Background: a round steel cap, 56 mm across, covers a 25 mm cable outlet on a robot's junction box. The joint must keep out dust and splashes.

What the seal has to suit:
- a flat boss, 56 mm across, with the outlet in its middle;
- four M4 screws on a 44 mm circle, evenly spaced, in tapped holes that run through into the box; they go in with medium thread locker;
- a gap of 1.3 mm once the screws are set, with no solid stop between the faces;
- painted faces on both sides, not ground ones;
- removal and refitting by a customer's electrician, without sealant.

Yearly need: 300.

Painted faces and a dry, reusable joint call for something soft. I use closed-cell foam, 2 mm thick, which the 1.3 mm gap squeezes by 35%. Nothing solid holds that gap, and screws tightened hard would crush the foam flat. So each screw is turned until its head just touches the cap, and then one full turn more, a quarter at a time and crosswise: M4 has a pitch of 0.7 mm, which is just the squeeze from 2 to 1.3 mm. The thread locker keeps the screws there.

The ring has the cap's 56 mm outside diameter, so its place is plain to see. Its bore is 28 mm, 1.5 mm clear of the outlet's edge all round. The foam then does not creep into the hole if it is laid slightly off centre.

That leaves a band 14 mm wide. The 4.5 mm screw holes pass through it with 5.75 mm of foam on the inside, where the seal matters most, and 3.75 mm outside. The tapped holes lead into the box past that inner band, so the thread locker must also close the threads: the electrician puts a fresh drop on each screw at every refitting. The faces themselves stay dry. The holes also hold the ring in place while the cap goes on. It is laser-cut, so no die is needed for a few hundred a year.

The part in build123d (millimetres):

```python
"""Cap gasket."""

import math
from collections import namedtuple
from build123d import *

CLEAR = {3: 3.4, 4: 4.5, 5: 5.5, 6: 6.6, 8: 9, 10: 11, 12: 13.5, 14: 15.5}
GASKET_T = 2


def polar(r, angle):
    return r * math.cos(math.radians(angle)), r * math.sin(math.radians(angle))


def ring(d, count, start=0):
    """Points evenly spaced on a circle of diameter d."""
    return [polar(d / 2, start + 360 * k / count) for k in range(count)]


CAP_D = 56
CAP_T = 5
CAP_SCREWS = ring(44, 4, 45)
Blank = namedtuple("Blank", "face holes thickness tapped", defaults=((),))
CABLE_CAP = Blank(Face(Wire.make_circle(CAP_D / 2)), [(*p, CLEAR[4]) for p in CAP_SCREWS], CAP_T)
CAP_GASKET = Blank(CABLE_CAP.face, [*CABLE_CAP.holes, (0, 0, 28)], GASKET_T)
blank = CAP_GASKET

with BuildPart() as part:
    with BuildSketch():
        add(blank.face)
        for x, y, d, *_ in (*blank.holes, *blank.tapped):
            with Locations((x, y)):
                Circle(d / 2, mode=Mode.SUBTRACT)
    extrude(amount=blank.thickness)

result = part.part
```
